On an aircraft's landing gear, each leg of a sprung cross tube comes down at 50° to the ground and has to be joined to a skid that runs at right angles to it. Both are 44.45 mm steel tubes of 42CrMo4; the leg has a 3.18 mm wall and is cut square, 32 mm from the skid's axis. The joining piece fills that gap, and finds its own place in the leg while the gear is assembled. In the hardest landing one leg passes 12.7 kN upward from the skid. The finished gear is hardened as a whole to 42 HRC. Four joints per aircraft come to 120 a year.

Coping the bent leg itself would mean holding a large tube at an exact angle and length on the mill. A short turned piece is far easier to cope, and the leg stays square-cut. It is 42CrMo4 like the tubes, so it welds to them and hardens with them.

A 37.8 mm spigot, 25 mm long, slides into the leg's 38.1 mm bore and lines it up. The body has the leg's outside diameter, and its end is milled to the skid's 44.45 mm. The tip stops 8 mm from the skid's axis, so the horns of the saddle end 1.5 mm thick and not in a feather edge that would burn away in welding.

At the shoulder the load has a lever of 32 × cos 50° = 21 mm, so 0.26 kNm. With a 25 mm bore the body has 7.8 cm³, and sees only about 34 MPa in bending.

The bore runs right through, so that the cross tube can vent into the skids. But the skids are still drawn with unbroken walls, against which the shoes at its two ends seal it. Its hot air could blow through the last weld, and at the 850 °C of hardening it would reach nearly 4 bar, or far more with any damp or oil inside, which could burst a weld in the furnace. The skid's designer is therefore asked for a 5 mm hole through the skid's wall on each leg's axis, two to a skid, drilled before welding. It opens into the middle of the shoe's bore, and no leg may be welded on without it. The skid's ends must stay open until the gear has been hardened and drained.

The part in CadQuery (millimetres):

```python
"""Skid shoe."""

import cadquery as cq

GEAR_D = 44.45
SHOE_S, SHOE_SPIGOT, SHOE_BORE = (8, 32, 57), 37.8, 25  # tip, shoulder and end, from the skid's axis; the bore can vent the leg only once the skid has its 5 mm hole
POST_D = 66.675


def turned(profile):
    """A round piece, from (radius, z) corners."""
    return cq.Workplane("XZ").polyline(profile).close().revolve(360, (0, 0), (0, 1))


SHOE = [(SHOE_BORE / 2, SHOE_S[0]), (GEAR_D / 2, SHOE_S[0]), (GEAR_D / 2, SHOE_S[1]), (SHOE_SPIGOT / 2, SHOE_S[1]), (SHOE_SPIGOT / 2, SHOE_S[2] - 1), (SHOE_SPIGOT / 2 - 1, SHOE_S[2]), (SHOE_BORE / 2, SHOE_S[2])]

shoe = turned(SHOE).cut(cq.Workplane("YZ").cylinder(2 * POST_D, GEAR_D / 2))

result = shoe
```
